- Holds three push buttons and a key switch in the corner of a mobile robot. 400 a year.
- Each has an M16 thread, an 18 mm head, a 20 mm nut and 30 mm of body behind the face.
- It stands on the 3 mm plastic floor of a corner cover, behind an opening 86 mm wide that starts 5 mm above that floor and is open at the top.
- Two M3 screws come up through that floor, 44 mm apart and 17 mm behind the panel's face, and take their nuts on top.
- The cover's side walls leave 93 mm at the panel's face. A bumper passes 65 mm above the floor, and the cover slides out beneath it with the panel in place.
- Load: a 50 N push on any button.
- It is seen and touched every day, indoors.
- The buttons are wired on the bench, before the panel goes into its cover.

A small flat face with a foot is a one-bend job: 2 mm aluminium sheet, laser-cut, folded and powder-coated black.

The face is 90 mm wide. It overlaps the 86 mm opening on both sides and still fits between the cover's walls. It is 64 mm high, so it passes under the bumper with 1 mm to spare.

Four 16.2 mm holes sit 22 mm apart, which leaves 2 mm between the nuts. They are 33 mm above the cover's floor, about the middle of the face.

The foot runs back 26 mm and has two 3.4 mm holes, 44 mm apart and 17 mm behind the face. The button bodies pass 25 mm above the cover's floor, so a spanner reaches the nuts below them. A 50 N push bends the fold with 50 × 33 / 60 mm³ = 28 MPa, far below this sheet's yield.

The part in build123d (millimetres):

```python
"""Button panel."""

import math
from build123d import *

CEILING_Z = 218
COVER_TOP = 285  # the cover's rim; like CEILING_Z and BUTTON_Z it is a height above the ground
COVER_WALL = 3
PANEL_W = 90
PANEL_T = 2
PANEL_FOOT = 26
BUTTON_Z, BUTTON_PITCH, BUTTON_D = 254, 22, 16
CLEAR = {3: 3.4, 4: 4.5, 5: 5.5, 6: 6.6, 8: 9, 10: 11, 12: 13.5}
SIDES = (1, -1)  # left, right


def outline(points):
    """A face through corners (x, y) or (x, y, radius)."""
    flat = [p[:2] for p in points]
    area = sum(a[0] * b[1] - a[1] * b[0] for a, b in zip(flat, flat[1:] + flat[:1]))
    with BuildSketch(mode=Mode.PRIVATE) as sketch:
        Polygon(*(flat if area > 0 else flat[::-1]), align=None)
        for x, y, radius in (p for p in points if len(p) > 2 and p[2]):
            fillet(sketch.vertices().sort_by_distance((x, y, 0))[0], radius)
    return sketch.sketch


def shifted(points, by, closed=True):
    """A line of corners moved to its left, with its radii kept concentric."""
    moved = []
    for k, p in enumerate(points):
        here = Vector(p[:2])
        before = (here - Vector(points[k - 1][:2])).normalized()
        after = (Vector(points[(k + 1) % len(points)][:2]) - here).normalized()
        if not closed:
            before, after = (after if k == 0 else before), (before if k == len(points) - 1 else after)
        spot = here + Vector(0, 0, 1).cross(before + after) * (by / (1 + before.dot(after)))
        moved.append((spot.X, spot.Y, *[max(r - math.copysign(1, before.cross(after).Z) * by, 0) for r in p[2:]]))
    return moved


def folded(line, thickness):
    """The section of a bent sheet that lies left of a line of corners; the inner radius is one thickness."""
    turns = [(Vector(b) - Vector(a)).cross(Vector(c) - Vector(b)).Z for a, b, c in zip(line, line[1:], line[2:])]
    face = [line[0], *[(*p, 2 * thickness if turn > 0 else thickness) for p, turn in zip(line[1:], turns)], line[-1]]
    return outline(face + shifted(face, thickness, closed=False)[::-1])


def holes(places, d, depth=None, on=Plane.XY):
    with Locations(on), Locations(*places):
        Hole(d / 2, depth)


PANEL_SCREWS = [(side * BUTTON_PITCH, 9 - PANEL_FOOT) for side in SIDES]
BUTTONS = [((k - 1.5) * BUTTON_PITCH, BUTTON_Z - CEILING_Z - COVER_WALL) for k in range(4)]

with BuildPart() as panel:
    extrude(Plane.YZ * folded([(-PANEL_FOOT, 0), (0, 0), (0, COVER_TOP - CEILING_Z - COVER_WALL)], PANEL_T), PANEL_W / 2, both=True)
    holes(BUTTONS, BUTTON_D + 0.2, on=Plane.XZ)
    holes(PANEL_SCREWS, CLEAR[3])

result = panel.part
```
